Round the coil of a solenoid valve, this frame leads the magnetic flux from one end of the core tube to the other, and 3,000 are needed a year. The tube is 12.6 mm across and passes through both ends of the frame; the wound bobbin between them is 27.4 mm in diameter and 34.9 mm tall and has to go in from the side. The moving core is 72 mm² at its narrowest guide groove, an earth blade is soldered under the top end from 14.5 mm in front of the axis outwards, and epoxy is cast round everything within 32 mm of width, 43.5 mm of height and 20.5 mm behind the axis.

Flux, not strength, sizes this part. A strip of DC01 steel 26 mm wide and 3 mm thick gives 78 mm², a little more than the core's 72 mm². It is laser-cut, bent twice into a C and zinc plated, and its open sides let the bobbin slide in.

The window is 35.5 mm high, 0.6 mm more than the bobbin, because two bends scatter in height. The back's inner face is 15.5 mm from the axis. With 1.5 mm inside radii the bends end at 14 mm, so they clear the bobbin's 13.7 mm rim.

Both holes are 12.9 mm, only 0.15 mm clear of the tube, since every gap there costs pull. Holes cut in the flat would not line up that well after bending, so they are reamed in line afterwards. The legs reach 18 mm forward, which gives the earth blade 3.5 mm of lap for its solder.

CAD program (CadQuery, mm):

```python
"""Yoke."""

import cadquery as cq

CORE_HOLE = 12.9
YOKE_T, YOKE_W, YOKE_H, YOKE_BACK, YOKE_FRONT, YOKE_R = 3, 26, 41.5, 18.5, 18, 1.5

section = (
    cq.Workplane("XZ", origin=(0, YOKE_W / 2, 0))
    .moveTo(YOKE_FRONT, 0)
    .lineTo(YOKE_FRONT, YOKE_T)
    .lineTo(YOKE_T - YOKE_BACK + YOKE_R, YOKE_T)
    .tangentArcPoint((YOKE_T - YOKE_BACK, YOKE_T + YOKE_R), relative=False)
    .lineTo(YOKE_T - YOKE_BACK, YOKE_H - YOKE_T - YOKE_R)
    .tangentArcPoint((YOKE_T - YOKE_BACK + YOKE_R, YOKE_H - YOKE_T), relative=False)
    .lineTo(YOKE_FRONT, YOKE_H - YOKE_T)
    .lineTo(YOKE_FRONT, YOKE_H)
    .lineTo(YOKE_R + YOKE_T - YOKE_BACK, YOKE_H)
    .tangentArcPoint((-YOKE_BACK, YOKE_H - YOKE_R - YOKE_T), relative=False)
    .lineTo(-YOKE_BACK, YOKE_R + YOKE_T)
    .tangentArcPoint((YOKE_R + YOKE_T - YOKE_BACK, 0), relative=False)
    .close()
)
yoke = section.extrude(YOKE_W)
yoke = yoke.cut(cq.Workplane("XY").circle(CORE_HOLE / 2).extrude(YOKE_H))

result = yoke
```
